A folding wagon closes when the user pulls a hand strap in its cloth tub. The strap is stitched through the tub's floor, and its pull has to reach a steel rung below. Two flaps do that, one down each side of the rung and closed beneath it. Design the outer one.

Datum is the middle of the rung's top face, where the tub's floor lies. The rung is 20 mm wide and 10 high. The inner flap is 100 mm wide along the rung, lies against its underside with its outer face 11 mm below datum, and ends 8 mm past the rung's middle. The closure between the flaps is 2 mm thick when shut.

Take a 200 N pull, half on each flap. The tub comes off for washing without tools. Outdoor use; 2,000 a year.

The flap must carry 100 N, go round a flat rung and open by hand, so it is a plain strip of 1 mm coated fabric, as wide as its partner at 100 mm. Laser cutting seals the edges, and no hem thickens the lap.

A root 30 mm long lies under the tub's floor and gives the stitching room. From there the strip turns down beside the rung. It drops 13 mm, 3 more than the rung's height, because the inner flap and the closure lie between it and the steel. It then runs under the rung to 8 mm past the middle.

The two flaps overlap by 16 mm. Hook and loop over 16 × 100 mm is pulled in shear, its strong direction, at 100 / 1,600 = 0.06 N/mm². A finger can still peel it open from the free end.

The model, in FreeCAD:

```python
"""Outer flap. The origin is the middle of the rung's top face; y points up, and z runs along the rung."""

import FreeCAD as App
import Part
from FreeCAD import Vector

RUNG_W = 20
RUNG_H = 10
CLOTH = 1
STRAP_ROOT = 30
FASTENER_T = 2
RUNG_FLAP_W = 100
RUNG_LAP = 16


def strip(points, t, r):
    """Section of a sheet t thick whose middle runs through the points, bent to the inside radius r."""
    up = Vector(0, 0, 1)
    path = [Vector(px, py, 0) for px, py in points]
    left = [up.cross((b - a).normalize()) for a, b in zip(path, path[1:])]
    pairs = list(zip(left[:1] + left, left + left[-1:]))
    edge = {s: [p + (a + b) * (s * t / 2 / (1 + a.dot(b))) for p, (a, b) in zip(path, pairs)] for s in (1, -1)}
    lines = {}
    for s in (1, -1):
        lines[s] = []
        start = edge[s][0]
        for corner, (a, b) in zip(edge[s][1:-1], pairs[1:-1]):
            turn = 1 if a.cross(b).z > 0 else -1
            radius = r if turn * s > 0 else r + t
            reach = radius * a.cross(b).Length / (1 + a.dot(b))
            p1 = corner - a.cross(up) * reach
            p2 = corner + b.cross(up) * reach
            centre = p1 + a * (turn * radius)
            middle = centre + (corner - centre).normalize() * radius
            lines[s].append(Part.LineSegment(start, p1).toShape())
            lines[s].append(Part.Arc(p1, middle, p2).toShape())
            start = p2
        lines[s].append(Part.LineSegment(start, edge[s][-1]).toShape())
    end_cap = Part.LineSegment(edge[-1][-1], edge[1][-1]).toShape()
    start_cap = Part.LineSegment(edge[1][0], edge[-1][0]).toShape()
    return Part.Face(Part.Wire(lines[-1] + [end_cap] + lines[1][::-1] + [start_cap]))


def webbing(path, width, t=CLOTH, r=3):
    section = strip(path, t, r).translated(Vector(0, 0, -width / 2))
    return section.extrude(Vector(0, 0, width))


LAP_RISE = CLOTH + FASTENER_T
side = 1
drop = RUNG_H + LAP_RISE

x, top = side * (RUNG_W + CLOTH) / 2, -CLOTH / 2

result = webbing([(x + side * STRAP_ROOT, top), (x, top), (x, top - drop), (-side * RUNG_LAP / 2, top - drop)], RUNG_FLAP_W, r=2)
Part.show(result)
```
